Please design the seal under the battery lid of our robot's hull. The hull has to pass IP67, which means half an hour under 1 m of water.

The opening in the steel deck is 172 × 348 mm with 8 mm corner radii. The lid is a flat 3 mm aluminium sheet that overlaps it by 21 mm all round. Ten M6 screws pull it down on round collars, which hold it 2 mm above the deck. The collars are 14 mm across and stand on a line 14 mm outside the opening's edge.

The deck is welded and powder coated, so don't expect it to be perfectly flat. The lid comes off for battery work, and the seal should stay put when it does. One per robot, 100 robots a year.

A thin lid on a welded deck can't squeeze hard rubber evenly between screws, so the seal must be soft. I choose closed-cell EPDM foam, which takes up unevenness and doesn't soak up water. It is 3 mm thick and the collars stop the lid at 2 mm, so it is squeezed by about a third, however hard the screws are turned.

The collars' inner edges lie 7 mm from the opening. The frame is 6.5 mm wide and passes inside all of them in one unbroken ring, so no screw hole pierces the seal. It measures 185 × 361 mm outside, with 14.5 mm corners that keep the width constant.

It is cut in one piece from self-adhesive sheet, without joints that could leak, and sticks to the deck when the lid is lifted. The IP67 result is still to be tested.

The model, in CadQuery:

```python
"""Battery lid gasket.

The origin lies on the deck's top, 94 mm outside the middle of one of the opening's long edges; z runs up.
"""

import cadquery as cq

BATTERY_BAY = (94, 266)
BAY_Y = 174
GASKET_T = 3
GASKET_W = 6.5


def block(xs, ys, zs, radius):
    return (
        cq.Workplane("XY", origin=((xs[0] + xs[1]) / 2, (ys[0] + ys[1]) / 2, zs[0]))
        .rect(xs[1] - xs[0], ys[1] - ys[0])
        .extrude(zs[1] - zs[0])
        .edges("|Z")
        .fillet(radius)
    )


bay = BATTERY_BAY

frame = block(
    (bay[0] - GASKET_W, bay[1] + GASKET_W), (-BAY_Y - GASKET_W, BAY_Y + GASKET_W), (0, GASKET_T), 8 + GASKET_W
).cut(block(bay, (-BAY_Y, BAY_Y), (0, GASKET_T), 8))

result = frame
```
